In a bead-purifying instrument, this frame carries six throw-away combs and shakes them up and down at 100 mm/s. A comb is a strip 11.7 mm wide and 2 mm thick with eight sleeves below, 9 mm apart and 6.1 mm across near the strip. It is pushed in from the front with under 10 N and must click home by a dimple on top, 9.5 mm behind the last sleeve. The frame lies on two arms, 76 mm either side of the middle, each with a 3 mm dowel and, 7 and 16 mm behind it, M4 threads. Combs stand at ±27, ±108 and ±162 mm; their sleeves lie 16.5 to 79.5 mm in front of the dowels. From above, 3.5 mm rods enter the sleeves, with 5 mm hexagon collars that dip 2.3 mm into the frame. The rod frame comes down to 10 mm above the arms and has a 5 mm hole through it over each dimple. 300 a year.

Shaking asks for low weight, and the combs ask for accurate slots. I mill a ladder from 8 mm aluminium 6061, anodised black, with one 18 mm bar a comb and open gaps between.

Each bar has a T-slot, 12 x 2.4 mm over a 7 mm neck, open at the front so that a T-cutter can run in. The strip hangs on two lips 1.5 mm thick; 3 mm of wall stays at each side and 4.1 mm above. The mouth flares by 1.1 mm to lead the comb in, and the slot's round end stops the comb.

Above the sleeves the 7 mm slot goes right through, which passes the collars at 5.8 mm over their corners. An M4 hole over the dimple takes a ball plunger for the click; 9 mm long, it stands 4.8 mm above the frame, where the rod frame's hole makes room for it.

One dowel has a round hole and the other a slot, so the frame is located without fighting the arms' spacing. The screw heads sit in counterbores, clear of the rod frame.

CAD program (build123d, mm):

```python
"""Comb frame. It lies on the arms at z = 0; x = 0 is the middle, y runs to the rear and the dowels stand at y = 141."""

from build123d import *

UP = (0, 0, 1)
SIDES = (-1, 1)
STANDING = (Align.CENTER, Align.CENTER, Align.MIN)
CUT = Mode.SUBTRACT
CLEAR = {3: 3.4, 4: 4.5, 5: 5.5}
SPOT_FACE = {3: 6.5, 4: 7.5}
DOWEL_SLIP = 3.03
WELL_PITCH = 9
NEST_PITCH = 135
NEST_Y = 93
NESTS = [k * NEST_PITCH for k in (-1, 0, 1)]
ROWS = [x + s * 3 * WELL_PITCH for x in NESTS for s in SIDES]
FRAME_T, FRAME_BAR, FRAME_REAR = 8, (135, 147), 162
COMB_FRONT = 44
SLOT_W, SLOT_H, SLOT_LIP, SLOT_NECK, SLOT_END, ROD_SLOT = 12, 2.4, 1.5, 7, NEST_Y + 40, (NEST_Y - 33, NEST_Y + 33)  # T-slots for the combs
FLARE, FLARE_ANGLE, FLARE_X = 1.1, 30, 5.3  # at each slot's mouth
DETENT_Y = SLOT_END + 1
DETENTS = [(x, DETENT_Y) for x in ROWS]
ARM_X = 76
FRAME_SCREWS = [(s * ARM_X, y) for s in SIDES for y in (148, 157)]
FRAME_DOWELS = [(s * ARM_X, sum(FRAME_BAR) / 2) for s in SIDES]


def on(point, way, x=None):
    """The place at point whose z runs along way."""
    return Plane(origin=point, x_dir=x, z_dir=way).location


def pegs(points, way, d, length, mode=Mode.ADD):
    with Locations(*[on(p, way) for p in points]):
        Cylinder(d / 2, length, align=STANDING, mode=mode)


def holes(points, way, d, depth):
    pegs(points, way, d, depth, CUT)


def at_z(z, spots):
    return [(x, y, z) for x, y in spots]


def panel(xs, ys, r=0, mode=Mode.ADD):
    """A rectangle in a sketch, from edge to edge."""
    with Locations((sum(xs) / 2, sum(ys) / 2)):
        size = abs(xs[1] - xs[0]), abs(ys[1] - ys[0])
        RectangleRounded(*size, r, mode=mode) if r else Rectangle(*size, mode=mode)


def slot(a, b, width, mode=CUT):
    """A round-ended slot in a sketch, from centre to centre."""
    SlotCenterPoint((Vector(a) + Vector(b)) / 2, b, width, mode=mode)


def ladder(bar, front):
    """A frame with one bar for each row of rods and two lugs for the arms."""
    with BuildPart() as frame:
        with BuildSketch():
            panel((ROWS[0] - bar / 2, ROWS[-1] + bar / 2), (front, FRAME_BAR[1]))
            for s in SIDES:
                panel((s * ARM_X - 8, s * ARM_X + 8), (FRAME_BAR[0], FRAME_REAR))
            for a, b in zip(ROWS, ROWS[1:]):
                panel((a + bar / 2, b - bar / 2), (front + 9, FRAME_BAR[0]), mode=CUT)
            fillet(vertices(), 4.5)
            with Locations(FRAME_DOWELS[0]):
                Circle(DOWEL_SLIP / 2, mode=CUT)
            with Locations(FRAME_DOWELS[1]):
                SlotOverall(DOWEL_SLIP + 2, DOWEL_SLIP, mode=CUT)
        extrude(amount=FRAME_T)
        with Locations(*at_z(FRAME_T, FRAME_SCREWS)):
            CounterBoreHole(CLEAR[4] / 2, SPOT_FACE[4] / 2, 4.2)
    return frame.part


with BuildPart() as frame:
    add(ladder(18, COMB_FRONT))
    for width, (start, end), low, high in ((SLOT_NECK, (0, SLOT_END), 0, SLOT_LIP), (SLOT_W, (0, SLOT_END), SLOT_LIP, SLOT_LIP + SLOT_H), (SLOT_NECK, ROD_SLOT, 0, FRAME_T)):
        with BuildSketch(Plane.XY.offset(low)):
            for x in ROWS:
                slot((x, start), (x, end), width, Mode.ADD)
        extrude(amount=high - low, mode=CUT)
    with BuildSketch(Plane.XZ.offset(-COMB_FRONT)):
        with Locations(*[(x, SLOT_LIP + SLOT_H / 2) for x in ROWS]):
            SlotCenterToCenter(2 * FLARE_X, SLOT_H + 2 * FLARE)
    extrude(amount=-3.5, taper=FLARE_ANGLE, mode=CUT)
    holes(DETENTS, UP, 4, FRAME_T)

result = frame.part
```
